Job: connect a motor's rotor to the customer's link, through the bearing. Heights count from the bearing's lower face, angles from +x.

The bearing's bore is 60 mm and it is 10 mm wide; its inner ring is 64.3 mm across, with the seal just outside. Below it lies the rotor's back plate, with a 60 mm recess whose floor is at -2.7; the plate's rim supports the inner ring at 0. Six M4 x 16 screws come up through the plate on a 54 mm circle, at 30° and every 60°, and end at +3.8. Tightened to 1.5 N m, they must clamp the inner ring. A 3 mm pin stands at 15° on that circle, up to -0.2.

The link sits at +12 and uses the same six screw positions; long M4 screws may also pass at 0° and every 60°. A fixed lip of 72 mm bore surrounds the top. Cables 40 mm thick run through the middle. Load is 4.1 N m and 50 N. We make 300 yearly.

The hub must centre the bearing and pull on its inner ring. I turn it from 6061-T6, with seat, pilot and 45 mm bore in one chucking. The seat is 60.01 for a light press, and the pilot, 59.94, slips into the plate.

The hub ends at -2.4, 0.3 mm above the recess floor, so the screws squeeze the ring before the hub can touch the plate. A 64 mm flange, 2 mm thick, takes that force. Six screws at about 1.9 kN shear it at 11,300 / (π x 60 x 2) = 30 MPa, low for this alloy.

Six M4 threads run right through. The plate's screws use 6.2 mm from below and leave 8.2 mm for the link. Six 4.2 mm holes pass the long screws. A 3.03 mm hole takes the pin, which would see 4.1 / 0.027 = 152 N if it carried all the torque.

The part in build123d (millimetres):

```python
"""Rotor hub. Its lower end is at z = 0, 2.4 below the bearing's lower face; the constants' heights count from the motor's back face, 17.7 below the bearing's."""

import math
from build123d import *

MOTOR_H = 30.7
BORE = 45
EDGE = 0.3
M4_CLEAR = 4.2
MOUTH = 0.3  # a thread's mouth is countersunk so much wider
CLAMP_GAP = 0.3  # lets the screws squeeze a bearing ring, even one that is 0.15 narrow
BEARING_ID = 60
BEARING_B = 10
BEARING_TOP = MOTOR_H - 3
BEARING_Z = BEARING_TOP - BEARING_B
HUB_D, HUB_TOP, JOINT_Z = 64, MOTOR_H - 1, 15
HUB_Z = JOINT_Z + CLAMP_GAP
INNER_SEAT_D, PILOT_D = BEARING_ID + 0.01, BEARING_ID - 0.06  # k6, and a slip fit in the plate
HUB_PCD, HUB_HOLES = 54, 6
HUB_THREAD_FIRST = 180 / HUB_HOLES
DOWEL_D = 3
DOWEL_ANGLE = 15
DOWEL_DEPTH = 5.5
DOWEL_CORE = 2.8
DOWEL_DRILL = 6.2
DOWEL_SLIP = DOWEL_D + 0.03


def turned(x, y, angle):
    """The point x, y turned about the axis."""
    c, s = math.cos(math.radians(angle)), math.sin(math.radians(angle))
    return x * c - y * s, x * s + y * c


def half_section(corners):
    """The sketch to revolve about z, from corners (diameter, z) or (diameter, z, chamfer)."""
    with BuildSketch(Plane.XZ) as section:
        Polygon(*[(d / 2, z) for d, z, *_ in corners], align=None)
        for d, z, size in (corner for corner in corners if len(corner) == 3):
            chamfer(section.vertices().sort_by_distance((d / 2, z, 0))[0], size)
    return section.sketch


top, flange, seat = HUB_TOP - HUB_Z, BEARING_TOP - HUB_Z, BEARING_Z - HUB_Z
with BuildPart() as hub:
    revolve(half_section([(BORE, 0, EDGE), (PILOT_D, 0, EDGE), (PILOT_D, seat), (INNER_SEAT_D, seat + EDGE), (INNER_SEAT_D, flange), (HUB_D, flange),
                          (HUB_D, top, EDGE), (BORE, top, EDGE)]), Axis.Z)
    with PolarLocations(HUB_PCD / 2, HUB_HOLES):
        Hole(M4_CLEAR / 2)
    with Locations((0, 0, top)):
        with PolarLocations(HUB_PCD / 2, HUB_HOLES, HUB_THREAD_FIRST):  # M4: the load from above, the plate's screws from below
            CounterSinkHole(4 / 2, (4 + MOUTH) / 2, top, 90)
    with Locations(Pos(*turned(HUB_PCD / 2, 0, DOWEL_ANGLE)) * Rot(180, 0, 0)):
        CounterSinkHole(DOWEL_SLIP / 2, DOWEL_D / 2 + EDGE, DOWEL_DEPTH, 90)
        Hole(DOWEL_CORE / 2, DOWEL_DRILL)

result = hub.part
```
